The right outer wing panel has 0.7 mm plastic skins that ripple unless something inside holds them. Design the filling behind the main member, six a year, as light as you can.

Datum: the panel's root at the leading edge, x outward. The panel is 897 mm long, with a chord of 280 mm at the root and 226 mm at the tip. A 3 mm rib closes the root from x 0 to 3, and the head of a pin stands 2 mm further in at y −200. The member's joint socket reaches back to y −97.5. The aileron's bay is 608 mm long, centred at x 430, and runs parallel to the trailing edge; its closing strip ends 5 mm ahead of the hinge, which is 56 mm from the trailing edge. A servo cup 67 mm across sits in the lower skin at about (414, −125) and reaches up to 8.3 mm above the level of the leading edge. Its lead, with a 10 × 5 mm plug, runs there from the root along y −125, also from below.

At 4 g the skins are squeezed by 0.08 % along the span.

The skins need support at short intervals, not a solid filling. I mill a lattice from rigid foam and bond it to both skins. Its walls are 4 mm thick and its bays at most 35 mm across the chord. A flat 0.7 mm skin that wide ripples at about 3.6 × (0.7 / 35)² = 0.14 %, well above the 0.08 % asked.

The faces follow the tapering section in straight lines from root to tip. The core starts just behind the socket and stops 14 mm short of the trailing edge, where it is only about 3 mm thick. It is cut away round the aileron bay with rounded corners that a cutter can reach.

From below come a round pocket, 69 mm across, for the servo cup and a channel 14 mm wide for the lead. That width lets the plug pass, and the channel's roof keeps foam against the upper skin.

CAD program (FreeCAD, mm):

```python
"""Right rear core."""

import math

import FreeCAD as App
import Part
from FreeCAD import Vector

PLY = 3  # ribs, bulkheads and trays
FOIL = [(0.0125, 0.020, -0.013), (0.03, 0.033, -0.019), (0.08, 0.057, -0.027), (0.17, 0.080, -0.033), (0.3, 0.094, -0.035),
        (0.45, 0.091, -0.031), (0.6, 0.073, -0.021), (0.7, 0.056, -0.016)]
CHORD, TIP_CHORD, PANEL = 280, 226, 900
SKIN, EDGE = 0.7, 0.75  # half the trailing edge
OUTER_SKIN = PANEL - PLY
SWEEP = math.degrees(math.atan2(CHORD - TIP_CHORD, OUTER_SKIN))
MEMBER_Y = -86
CORE_INSET, CORE_TAIL, CORE_CORNER = SKIN + 0.1, 14, 6.5  # foam cores: under the outer face, short of the trailing edge; pockets' radius
CORE_WALL = 4
REAR_BAY = 35
CORE_END = 10
CHANNEL = 14
CHANNEL_TOP = 13
SOCKET_W = 23
JOINT_PLUG = (-125, 8)
HINGE_GAP = 1
AILERON_X, AILERON = 430, (600, 56)  # from the panel's root; length, chord
SERVO = (30, 30, 10)
COVER_D = 60
COVER_T = 1
COVER_AT = (-12, -7.5)
COVER_UP = 7
AILERON_SERVO = (79, -25, -13.3)
X_AXIS, Y_AXIS, Z_AXIS = Vector(1, 0, 0), Vector(0, 1, 0), Vector(0, 0, 1)


def tan(degrees):
    return math.tan(math.radians(degrees))


def spline_slopes(points, knots, ends):
    """The derivatives at the points of a cubic spline with these end derivatives."""
    steps = [b - a for a, b in zip(knots, knots[1:])]
    slopes = [ends[0]] + [Vector() for _ in points[2:]] + [ends[1]]
    for _ in range(60):
        for i in range(1, len(points) - 1):
            h0, h1 = steps[i - 1], steps[i]
            pull = (points[i] - points[i - 1]) * (3 * h1 / h0) + (points[i + 1] - points[i]) * (3 * h0 / h1)
            slopes[i] = (pull - slopes[i - 1] * h1 - slopes[i + 1] * h0) * (0.5 / (h0 + h1))
    return slopes


def spline(points, knots, ends):
    """A cubic spline through the points, with the full length of its end derivatives."""
    slopes = spline_slopes(points, knots, ends)
    steps = [b - a for a, b in zip(knots, knots[1:])]
    poles = [points[0], points[0] + slopes[0] * (steps[0] / 3)]
    for i in range(1, len(points) - 1):
        b = points[i] + slopes[i] * (steps[i] / 3)
        c = points[i + 1] - slopes[i + 1] * (steps[i] / 3)
        poles.append(b + (b - c) * (steps[i - 1] / steps[i]))
    poles += [points[-1] - slopes[-1] * (steps[-1] / 3), points[-1]]
    curve = Part.BSplineCurve()
    curve.buildFromPolesMultsKnots(poles, [4] + [1] * (len(knots) - 2) + [4], knots, False, 3)
    return curve.toShape()


def foil_edges(chord, side, inset=0.0):
    """The upper (1) or lower (-1) face of a wing section: a curve from the leading edge, then the ends of a line to the trailing edge."""
    line = [Vector(0, 0, 0), *(Vector(0, -a * chord, (u if side > 0 else l) * chord) for a, u, l in FOIL), Vector(0, -chord, side * EDGE)]
    knots = [0.0, *(math.sqrt(a) + a for a, _, _ in FOIL)]
    aft = (line[-1] - line[-2]).normalize()
    ends = [Vector(0, 0, side * 0.17 * chord), aft * (0.63 * chord)]
    ways = [Vector(m).normalize() for m in spline_slopes(line[:-1], knots, ends)] + [aft]
    points = [p + Vector(0, -w.z, w.y) * (side * inset) for p, w in zip(line, ways)]
    points[-1] = points[-1] - aft * ((points[-1].y + chord) / aft.y)
    ends[0] = ends[0] * (1 - inset / (0.03 * chord))
    return spline(points[:-1], knots, ends), points[-2], points[-1]


def foil_wire(x, chord, inset=0.0, keep=1.0):
    """A whole wing section, with this share of its straight rear part."""
    upper, top, top_end = foil_edges(chord, 1, inset)
    lower, bottom, bottom_end = foil_edges(chord, -1, inset)
    top_end = top + (top_end - top) * keep
    bottom_end = bottom + (bottom_end - bottom) * keep
    wire = Part.Wire([upper, Part.makeLine(top, top_end), Part.makeLine(top_end, bottom_end), Part.makeLine(bottom_end, bottom), lower])
    return wire.translated(Vector(x, 0, 0))


def foil_z(chord, y):
    """The height of the upper face, in its straight rear part."""
    a, u, _ = FOIL[-1]
    return u * chord + (EDGE - u * chord) * (-y - a * chord) / (chord - a * chord)


def chord_at(x):
    return CHORD - x * tan(SWEEP)


AILERON_Y = -chord_at(AILERON_X) + AILERON[1]
AILERON_TOP = foil_z(chord_at(AILERON_X), AILERON_Y)
AILERON_SLOPE = math.degrees(math.atan2(AILERON_TOP - EDGE, AILERON[1]))
AILERON_BAY = App.Placement(Vector(AILERON_X, AILERON_Y, 0), App.Rotation(Z_AXIS, SWEEP))


def servo_cover():
    """The middle of the aileron servo's cover."""
    ahead, out, tilt = AILERON_SERVO
    hinge = AILERON_BAY * App.Placement(Vector(0, 0, AILERON_TOP), App.Rotation(X_AXIS, AILERON_SLOPE))
    unit = hinge * App.Placement(Vector(0, ahead, out), App.Rotation(X_AXIS, tilt) * App.Rotation(Y_AXIS, 180))
    return unit.multVec(Vector(-COVER_AT[0], COVER_AT[1], COVER_UP + COVER_T / 2))


def spans(start, end, count):
    """This many windows in a row, with a wall between them and at each end."""
    pitch = (end - start - CORE_WALL) / count
    return [(start + k * pitch + CORE_WALL, start + (k + 1) * pitch) for k in range(count)]


def rear_windows(row, limit):
    """From the member back, as many as the core's edge, a function of x, leaves room for."""
    fronts = [MEMBER_Y - SOCKET_W / 2 - 0.2 - CORE_WALL - k * (REAR_BAY + CORE_WALL) for k in range(4)]
    found = []
    for x0, x1 in row:
        for y in fronts:
            back = max(y - REAR_BAY, limit(x1))
            if y - back > 2 * CORE_CORNER:
                found.append((x0, x1, y, back))
    return found


def rounded_block(x0, x1, y0, y1, roof=40):
    """A block with rounded upright corners, from below the core up to this roof."""
    block = Part.makeBox(x1 - x0, y1 - y0, roof + 40, Vector(x0, y0, -40))
    return block.makeFillet(CORE_CORNER, [e for e in block.Edges if e.BoundBox.ZLength > 1])


def core_plan(ends):
    """Behind the member and its sockets."""
    edge = MEMBER_Y - (SOCKET_W / 2 + 0.2)
    corners = [Vector(x, CORE_TAIL - chord_at(x), -40) for x in ends] + [Vector(x, edge, -40) for x in ends[::-1]]
    return Part.Face(Part.makePolygon(corners + corners[:1])).extrude(Vector(0, 0, 80))


REAR_WEB, REAR_WEB_L = HINGE_GAP + 4, AILERON[0] + 2 + 2 * PLY
FRAME_FLOOR = -SERVO[2] / 2 - 1.4

ends = (PLY + 2.5, OUTER_SKIN - 0.2)
cover = servo_cover()
room = COVER_D / 2 + 4.5

# the foam, between two sections beyond its ends
sections = [(x, chord_at(x)) for x in (ends[0] - 12, ends[1] + 12)]
core = Part.makeLoft([foil_wire(x, chord, CORE_INSET, 0.9) for x, chord in sections], True, True)
core = core.common(core_plan(ends))

# the aileron's bay
half = REAR_WEB_L / 2 + CORE_CORNER
bay = rounded_block(-half, half, REAR_WEB + 0.2 - 100, REAR_WEB + 0.2)
core = core.cut(bay.transformed(AILERON_BAY.toMatrix()))

# windows beside the aileron and ahead of it
inner, outer = (AILERON_X + side * (half + CORE_WALL) for side in (-1, 1))
beside = [*spans(ends[0], inner, 1), *spans(outer, ends[1], 1)]
ahead = [*spans(inner - CORE_WALL, cover.x - room, 2), *spans(cover.x + room, outer + CORE_WALL, 2)]
windows = [*rear_windows(beside, lambda x: CORE_TAIL + CORE_END - chord_at(x)),
           *rear_windows(ahead, lambda x: AILERON[1] + REAR_WEB + CORE_WALL - chord_at(x))]
for x0, x1, front, back in windows:
    core = core.cut(rounded_block(x0, x1, back, front))

# pockets in the underside: the channel, and the cup over the servo
core = core.cut(rounded_block(-CHANNEL, cover.x, JOINT_PLUG[0] - CHANNEL / 2, JOINT_PLUG[0] + CHANNEL / 2, CHANNEL_TOP))
roof = round(cover.z + COVER_UP - FRAME_FLOOR + 2.5)
cup = Part.makeCylinder(room, roof + 40, Vector(cover.x, cover.y, -40))
cup.rotate(Vector(cover.x, cover.y, 0), Z_AXIS, 90)  # its seam lies ahead of the core
core = core.cut(cup)

result = core
Part.show(result)
```
